We need the piece that carries a garden cart's rear axle under its tub, 30,000 a year. Take the middle of its top as datum. The top bears against a flat steel seat that runs out past 200 mm each side and is flat for 17 mm fore and aft. Two M8 screws come down through the seat at 132 mm left and right.

The axle is a 19 mm bar across the cart, 187.5 mm below the seat. It is held fast at both sides. A brace lies against your outer faces there, at 180 mm from the middle, and takes the fore-and-aft shocks. Each wheel, its middle 248 mm from yours, pushes up with 1,060 N at rest and twice that on bumps. Mud and rain all year.

One strip of S355 flat bar, 30 × 6 mm, bent twice into an arch, does the whole job without a joint. The legs stand with their outer faces at 180 mm, where the braces bear. The inside bend radius is 17 mm.

The top lies flat on its seat up to the start of the bend, 20 mm inboard of the leg's middle. On a bump the corner therefore sees 2,120 N × 20 mm / 180 mm³ = 236 MPa, of 355. A 4 mm bar would see about 530 and yield.

The wheels stand 71 mm outboard of the legs' middles, so a bump also bends the axle, with 2,120 N × 71 mm = 150,500 N·mm at each leg. Shared by stiffness (2 × 6,400 / 354 for the axle, 4 × 540 / 184.5 for the leg), the leg takes about a quarter: 37,000 N·mm / 180 mm³ = 206 MPa just above the axle. At the corner this bends the bar the other way, so it doesn't add to the 236 MPa.

The screw and axle holes are drilled after bending, so the two 19.25 mm axle holes line up whatever the bends do. The axle is welded on the inner side, which leaves the outer faces flat for the braces. The legs run 20 mm past the axle's centre. The weldment is powder coated, with the axle's ends masked where the wheels' bearings sit: their bores are 19.05 mm, and a coated bar would not enter them.

CAD program (CadQuery, mm):

```python
"""Rear arch."""

import cadquery as cq

AXLE_Z = 150
DECK_Z = 340  # underside of the tub
LIGHT_T = 2.5
UNDER_Z = DECK_Z - LIGHT_T  # underside of the steel seat
M8_HOLE = 9
RIB_PITCH = 66
ARCH_SCREW_Y = 2 * RIB_PITCH  # near the legs, in line with the outer ribs of the tub's floor
ARCH_W, ARCH_T, ARCH_Y, ARCH_R = 30, 6, 180, 20
REAR_ARCH_FOOT = AXLE_Z - 20
AXLE_HOLE = 19.25


def rounded_block(y, top, height, radius):
    """A block from -height up to top, with its two upper corners rounded."""
    return (
        cq.Workplane("XY", origin=(0, 0, -height))
        .box(ARCH_W, 2 * y, height + top, centered=(True, True, False))
        .edges("|X and >Z")
        .fillet(radius)
    )


def make_arch(height):
    """Flat bar; the origin is the middle of its top."""
    inner_r = ARCH_R - ARCH_T / 2
    return (
        rounded_block(ARCH_Y, 0, height, inner_r + ARCH_T)
        .cut(rounded_block(ARCH_Y - ARCH_T, -ARCH_T, height, inner_r))
        .faces(">Z")
        .workplane(origin=(0, 0, 0))
        .pushPoints([(0, -ARCH_SCREW_Y), (0, ARCH_SCREW_Y)])
        .hole(M8_HOLE, ARCH_T)
    )


axle = (
    cq.Workplane("XZ", origin=(0, 0, AXLE_Z - UNDER_Z))
    .circle(AXLE_HOLE / 2)
    .extrude(2 * ARCH_Y, both=True)
)

result = make_arch(UNDER_Z - REAR_ARCH_FOOT).cut(axle)
```
